This is the outer half of a toy robot's right leg and boot, a rigid shell that rolls on two wheels and may carry the whole robot, 3.7 N, with 100,000 made a year. Measured from the floor under the leg's seam, X to the rear, Y up and Z inward, so that this half lies at negative Z, it holds one end of three 2 mm steel pins that reach Z -15: wheel axles at (-27, 6) and (27, 6), for wheels 12 mm across and 14.6 mm wide centred on the seam, and a pawl's pivot at (-16, 13), as wide as the wheels. The inner half has bosses with 4.2 x 1 mm spigots for 2.2 x 9.5 mm screws at (-1, 65), (7, 24) and (7.4, 80); a 1.3 mm hoop goes round the sole from Y 5 to 11.4, a 21 mm round cap sits at (7, 24) from Z -19.5 outward, a trim tongue 2.4 mm thick enters the shin's front between Y 46 and 62, and the torso spins above Y 109.

Three pins cross the seam at right angles. With the leg split on that plane, their holes lie along the mould's opening and need no slides. White ABS with 1.5 mm walls is stiff enough, since each axle end carries only about 1 N.

The pin holes are blind and end at Z -15.15, so the closed shell traps the pins with no clips. Ribs and a boss stand 7.55 mm from the seam, which leaves the wheels and pawl 0.25 mm. The sole clears the floor by 1.8 mm and is slotted for the wheels.

Screws enter from outside, with heads seated 3 mm from the seam in tubes that also receive the spigots. The cap covers the ankle screw. The boot's edge is set in by 1.35 mm so that the hoop lies flush and ties the halves together at the floor, below the lowest screw. The thigh stops at Y 107.6, under the torso.

CAD program (CadQuery, mm):

```python
"""Right leg outer. It is mirrored from the left one, so outward is -Z here."""

from math import atan2, cos, degrees, hypot, radians, sin, tan
import cadquery as cq

WALL = 1.5
DRAFT = 1.5
RIB_DRAFT, SHUT_OFF_DRAFT = 0.6, 3
PLAY = 0.1  # a side, between moulded pieces that seat in each other
CLEAR_D, HEAD_BORE = 2.6, 4.8
BOSS_D, TUBE_D, SPIGOT, SCREW_SEAT = 4.4, 7.2, 1, 3  # a boss's tip enters the other half's tube


def both(half):
    """A symmetric outline from its right half."""
    return half + [(-p[0], *p[1:]) for p in half[::-1] if p[0]]


def polar(radius, angle, centre=(0, 0)):
    return centre[0] + radius * cos(radians(angle)), centre[1] + radius * sin(radians(angle))


THIGH = dict(outline=[(-16.5, 73, 2.5), (14, 72, 2.5), (14.6, 98, 9), (9, 107.6, 9), (-8, 107.6, 9), (-14.4, 97, 9)], crown=(-4, 4, 76, 100), depth=12.4,
             tilt=(0, -0.3), full=0.62)
THIGH_RIBS = (85, 89, 93, 97)
KNEE = dict(outline=[(-15.4, 46, 2), (11.5, 46, 2), (11.5, 78, 2), (-15, 78, 2)], crown=(-7, 5, 50, 76), depth=14.8, full=0.68)
KNEE_AT, KNEE_D, KNEE_Z = (-1, 65), 14, 20
SHIN = dict(outline=[(-21, 17, 2), (25, 15, 3), (24, 42, 12), (13.5, 61, 6), (-8, 57, 4), (-12, 64, 2), (-18, 62, 3), (-20.6, 45, 8)], crown=(-3, 9, 21, 38),
            depth=22.4, tilt=(0, -0.04), full=0.6)
KNEE_GUARD = dict(outline=[(-21.4, 40, 0.6), (-10, 40, 0.6), (-10, 75, 0.6), (-18, 75, 0.6), (-21.4, 69, 0.6)], crown=0.8, depth=4.6, rise=3.6, full=0)
KNEE_CHEEK = dict(outline=[(-19.2, 54, 0.6), (-9, 54, 0.6), (-9, 72.4, 0.6), (-16.6, 72.4, 0.6), (-19.2, 67.4, 0.6)],
                  crown=[(-16, 55.4), (-9.6, 55.4), (-9.6, 68.6), (-14.4, 68.6), (-16, 65.6)], depth=10.6, rise=6.6, full=0)
INSTEP = dict(outline=[(-28, 20, 0.6), (-15, 20, 0.6), (-15, 29.4, 0.6), (-23.6, 29, 0.6)], crown=(-24, -15.6, 21, 28), depth=10, rise=6.5, full=0)
INSTEP_PLATE = dict(outline=[(-27.6, 22.6, 0.4), (-22.4, 22.6, 0.4), (-22.4, 28, 0.4), (-24.9, 28, 0.4)], crown=0.5, depth=3.6, rise=3, full=0)
SHIN_SHIELD, SHIN_SHIELD_H = [(30.6, -2), (31.2, 7.6), (35, 11.4), (51, 11.4), (53.4, 8.4), (53.8, -2)], 0.5  # height and side, seen from the front
SHIN_BANDS = ([(-17, 47), (21, 36), (20, 44), (-15, 55)], [(-18, 35), (22, 25), (22, 33), (-17.6, 44)])
ANKLE_AT, ANKLE_D, ANKLE_Z = (7, 24), 21, 19.5
BOOT = dict(outline=both([(0, -36.7, 0), (22, -36.2, 13), (25.6, -2, 14), (24, 41.1, 21), (0, 41.6, 0)]), crown=(-7, 7, -18, 14), depth=18, tilt=(0, -0.06),
            full=0.54)  # in plan, y toward the toe; the heel reaches as far back as the battery case on the torso
BOOT_Y = 11.4
SOLE_Y = 1.8
RIM_T = 1.3
LEG_SCREWS = (KNEE_AT, ANKLE_AT, (7.4, 80))
SHAFT_D = 2
bearing = lambda a, b: degrees(atan2(b[1] - a[1], b[0] - a[0]))
WHEEL_D = 12
WHEEL_X = (-27, 27)
WHEEL_W = 14.6
AXLE_L = 30
WHEEL_SLOT = 12.6
RATCHET_R = (4.3, 5.3)
PAWL_AT = (-16, 13)
PAWL_TIP = (WHEEL_X[0] - PAWL_AT[0] + 0.12, WHEEL_D / 2 - PAWL_AT[1] + RATCHET_R[0] + 0.05)  # from its pivot
PAWL_BACK = ((0, 1.4), (PAWL_TIP[0] + 0.4, PAWL_TIP[1] + 2.6))  # its upper edge
PAWL_LIFT, PAWL_STOP_D, PAWL_STOP_REACH, PAWL_STOP_Z = 12, 3, 7.3, 3  # a tooth lifts it 5 degrees
TRIM_X, TRIM_TONGUE = -21.4, (1.2, 46, 62, 4)
DOME_STEPS = 16  # between the sections of a domed loft


def inset(outline, by):
    """The outline with every side moved inward."""
    moved = []
    for a, b, c in zip(outline[-1:] + outline[:-1], outline, outline[1:] + outline[:1]):
        u, v = (cq.Vector(p[1] - q[1], q[0] - p[0], 0).normalized() for p, q in ((a, b), (b, c)))
        step = (u + v) * (by / (1 + u.dot(v)))
        moved.append((b[0] + step.x, b[1] + step.y, *b[2:]))
    return moved


def rectangle(x0, x1, y0, y1, radius=0):
    return [(x0, y0, radius), (x1, y0, radius), (x1, y1, radius), (x0, y1, radius)]


def lofted(outline, rings, domed=False):
    """A solid through rings of corners, ruled from ring to ring. A domed one is a cubic from the first of four rings to the last."""
    count, cuts = len(outline), []
    radii = [p[2] if len(p) > 2 else 0 for p in outline]
    for i in range(count):
        j = (i + 1) % count
        length = hypot(outline[j][0] - outline[i][0], outline[j][1] - outline[i][1])
        taken = radii[i] + radii[j]
        whole = taken > length - 0.3 and taken
        cuts.append((radii[i] / taken, radii[i] / taken) if whole else (radii[i] / length, 1 - radii[j] / length))

    def curves(ring):
        along = lambda i, t: ring[i] + (ring[(i + 1) % count] - ring[i]) * t
        for i in range(count):
            if radii[i]:
                yield [along(i - 1, cuts[i - 1][1]), ring[i], along(i, cuts[i][0])]
            if cuts[i][0] < cuts[i][1]:
                yield [along(i, cuts[i][0]), along(i, cuts[i][1])]

    def edge(points):
        return cq.Edge.makeBezier(points) if len(points) > 2 else cq.Edge.makeLine(*points)

    def wire(ring):
        return cq.Wire.assembleEdges([edge(points) for points in curves(ring)])

    def patch(low, high):
        if len(low) == 2:
            (a, b), (d, c) = low, high
            if abs((b - a).cross(d - a).normalized().dot(c - a)) < 1e-8:
                return cq.Face.makeFromWires(cq.Wire.makePolygon([a, b, c, d], close=True))
        return cq.Face.makeRuledSurface(edge(low), edge(high))

    if domed:
        sections = []
        for k in range(DOME_STEPS + 1):
            t = k / DOME_STEPS
            weights = ((1 - t) ** 3, 3 * t * (1 - t) ** 2, 3 * t ** 2 * (1 - t), t ** 3)
            sections.append(wire([sum((p * w for p, w in zip(column, weights)), cq.Vector(0, 0, 0)) for column in zip(*rings)]))
        return cq.Solid.makeLoft(sections)

    sides = [patch(low, high) for a, b in zip(rings, rings[1:]) for low, high in zip(curves(a), curves(b))]
    lids = [cq.Face.makeFromWires(wire(ring)) for ring in (rings[0], rings[-1])]
    return cq.Solid.makeSolid(cq.Shell.makeShell(sides + lids))


def level(outline, z):
    return [cq.Vector(p[0], p[1], z) for p in outline]


def slab(outline, z0, z1, draft=DRAFT):
    """A prism with the outline at z0, which narrows toward z1 (or widens, with a negative draft)."""
    return lofted(outline, [level(outline, z0), level(inset(outline, abs(z1 - z0) * tan(radians(draft))), z1)])


def stack(outline, steps):
    """A ruled solid through (height, inset) steps of one outline."""
    return lofted(outline, [level(inset(outline, by), z) for z, by in steps])


def cushion(form, wall=0):
    """A form, or with a wall the room in it. It starts a little behind the parting."""
    form = {"tilt": (0, 0), "rise": 0, **form}
    outline, depth = form["outline"], form["depth"]
    (tx, ty), full, crown, lean = form["tilt"], form["full"], form["crown"], tan(radians(DRAFT))
    foot = -1 - abs(wall) / 2
    base = inset(outline, wall + foot * lean)
    if isinstance(crown, list):
        top = inset(crown, wall * 0.7)
    elif isinstance(crown, tuple):
        top = [[], []]
        for k in (0, 1):
            low, high = min(p[k] for p in base), max(p[k] for p in base)
            a, b = crown[2 * k: 2 * k + 2]
            less = min(max(wall, 0), (b - a) / 2 - 0.8)
            top[k] = [a + less + (p[k] - low) * (b - a - 2 * less) / (high - low) for p in base]
        top = list(zip(*top))
    else:
        top = inset(outline, crown + wall * 0.7 + form["rise"] * lean)
    cx, cy = (sum(p[k] for p in top) / len(top) for k in (0, 1))
    height = lambda p: depth - wall + tx * (p[0] - cx) + ty * (p[1] - cy)
    lid = [cq.Vector(p[0], p[1], height(p)) for p in top]
    if not full:
        start = form["rise"] - wall * 0.7
        return lofted(outline, [level(base, foot), level(inset(outline, wall + start * lean), start), lid])
    first = inset(base, full * (depth - wall - foot) * lean)
    second = [(t[0] + (p[0] - t[0]) * full, t[1] + (p[1] - t[1]) * full) for p, t in zip(first, top)]
    rings = [level(base, foot),
             [cq.Vector(p[0], p[1], foot + (height(q) - foot) * full) for p, q in zip(first, second)],
             [cq.Vector(q[0], q[1], height(q)) for q in second],
             lid]
    return lofted(outline, rings, domed=True)


def pin(at, z0, z1, d, draft=RIB_DRAFT):
    """A round pin along Z, d across at z0, which narrows toward z1 (or widens, with a negative draft)."""
    length = abs(z1 - z0)
    return cq.Solid.makeCone(d / 2, d / 2 - length * tan(radians(draft)), length, cq.Vector(*at, z0), cq.Vector(0, 0, 1 if z1 > z0 else -1))


def turned(profile, at):
    """A body of revolution through (diameter, station) points; its seam lies on the diagonal, clear of any parting."""
    points = [(0, profile[0][1]), *((d / 2, s) for d, s in profile), (0, profile[-1][1])]
    plane = cq.Plane(origin=(*at, 0), xDir=(1, 1, 0), normal=(1, -1, 0))
    return cq.Workplane(plane).polyline(points).close().revolve(360, (0, 0, 0), (0, 1, 0))


def rib(x0, x1, y0, y1, tip, root):
    """A rib with its given size at the tip, thicker toward the wall that it stands on."""
    return slab(rectangle(x0, x1, y0, y1), tip, root, -RIB_DRAFT)


def relief(form, outline, wall, z0=2):
    """The part of a form that lies inside an outline."""
    return cq.Workplane(obj=cushion(form, wall)).intersect(cq.Workplane(obj=slab(outline, z0, form["depth"] + 9, 0.7)))


def screw_way(at):
    """The socket for a boss's tip, the screw's clear hole, and the well for its head."""
    return turned([(BOSS_D - 0.04, -1), (BOSS_D - 0.08, SPIGOT), (CLEAR_D, SPIGOT),
                   (CLEAR_D, SCREW_SEAT), (HEAD_BORE, SCREW_SEAT), (HEAD_BORE + 1.1, SCREW_SEAT + 38)], at)


UPRIGHT = cq.Location(cq.Plane(origin=(0, 0, 0), xDir=(0, 0, -1), normal=(0, 1, 0)))  # from the boot's plan to the leg's side view


def above(solid, y):
    """What lies above a floor that rises by a degree to the side."""
    floor = cq.Plane(origin=(0, y, 0), xDir=(1, 0, 0), normal=(0, 1, -tan(radians(1))))
    return cq.Workplane(obj=solid).intersect(cq.Workplane(floor).box(300, 300, 100, centered=(True, True, False)))


def leg_forms(wall=0):
    """Thigh, knee, shin, the boot's dome, and its sole, which rises by a degree to each side."""
    step = RIM_T + 0.05 + wall
    sole = stack(BOOT["outline"], [(0, step + 1.6), (SOLE_Y + wall + 1.6, step), (BOOT_Y + 2.5, step)]).moved(UPRIGHT)
    dome = cushion(BOOT, wall).moved(UPRIGHT * cq.Location((0, 0, BOOT_Y)))
    return [*(cushion(form, wall) for form in (THIGH, KNEE, SHIN)), above(dome, BOOT_Y + wall), above(sole, SOLE_Y + wall)]


def leg_room(wall):
    return [*leg_forms(wall), pin(KNEE_AT, -2, KNEE_Z - wall, KNEE_D + 0.4 - 2 * wall, DRAFT),
            *(cushion(form, wall) for form in (KNEE_GUARD, KNEE_CHEEK))]


def leg_notches():
    wheels = [slab(rectangle(x - WHEEL_SLOT / 2, x + WHEEL_SLOT / 2, -40, 5.2), -1, WHEEL_W / 2 + 0.25, SHUT_OFF_DRAFT) for x in WHEEL_X]
    return [*wheels, slab(rectangle(-90, TRIM_X + TRIM_TONGUE[3] + 0.4, TRIM_TONGUE[1] - PLAY, TRIM_TONGUE[2] + PLAY), -1, TRIM_TONGUE[0] + 0.05)]


def pawl_stop():
    """A peg over the pawl's arm, so that the pawl always falls back on its ratchet. In the right boot the arm lies in the inner half, and the outer half's peg is idle."""
    root, along = PAWL_BACK[0], bearing(*PAWL_BACK)
    at = polar(PAWL_STOP_D / 2 + 0.05, along - 90, polar(PAWL_STOP_REACH, along, root))
    return pin(at, PAWL_STOP_Z, 30, PAWL_STOP_D, -RIB_DRAFT).moved(cq.Location((*PAWL_AT, 0), (0, 0, 1), -PAWL_LIFT))


def ankle_seat(wall=0):
    return pin(ANKLE_AT, ANKLE_Z - wall, 34, ANKLE_D + 2 * (PLAY + wall), -DRAFT)


def shin_shield():
    front = lofted(SHIN_SHIELD, [[cq.Vector(x, y, z) for y, z in SHIN_SHIELD] for x in (-40, -12)])
    return cq.Workplane(obj=cushion(SHIN, -SHIN_SHIELD_H)).intersect(cq.Workplane(obj=front))


def joined(bodies):
    whole = cq.Workplane("XY")
    for body in bodies:
        whole = whole.union(body)
    return whole


def make_left_leg_outer():
    wheel_side = WHEEL_W / 2 + 0.25
    pins = [*((x, WHEEL_D / 2) for x in WHEEL_X), PAWL_AT]

    room = joined(leg_room(WALL))
    standing = [*(pin(at, -4, 40, TUBE_D - 0.1, -RIB_DRAFT) for at in LEG_SCREWS),
                ankle_seat(WALL), pin(PAWL_AT, wheel_side, 30, 4.2, -RIB_DRAFT), pawl_stop(),
                *(rib(x - 2, x + 2, 0, WHEEL_D / 2 + 2.2, wheel_side, 30) for x in WHEEL_X)]
    for body in standing:
        room = room.cut(body)

    leg = joined([
        *leg_forms(),
        *(cushion(form) for form in (KNEE_GUARD, KNEE_CHEEK, INSTEP, INSTEP_PLATE)),
        shin_shield(),
        *(relief(SHIN, band, -0.7, 6) for band in SHIN_BANDS),
        turned([(KNEE_D + 0.6, 5), (KNEE_D, KNEE_Z - 1), (KNEE_D - 2, KNEE_Z)], KNEE_AT),
        *(relief(THIGH, rectangle(-3.4, 3.4, y, y + 2.2, 0.8), -0.9, 3) for y in THIGH_RIBS),
    ])
    leg = leg.cut(room)
    leg = leg.cut(cq.Workplane("XY", origin=(0, 0, -30)).box(600, 600, 60))  # all that lies behind the parting
    holes = [*(screw_way(at) for at in LEG_SCREWS), ankle_seat(), *leg_notches(),
             *(pin(at, AXLE_L / 2 + 0.15, 6, SHAFT_D + 0.02, -RIB_DRAFT) for at in pins)]
    for hole in holes:
        leg = leg.cut(hole)
    return leg


result = make_left_leg_outer().mirror("XY")
```
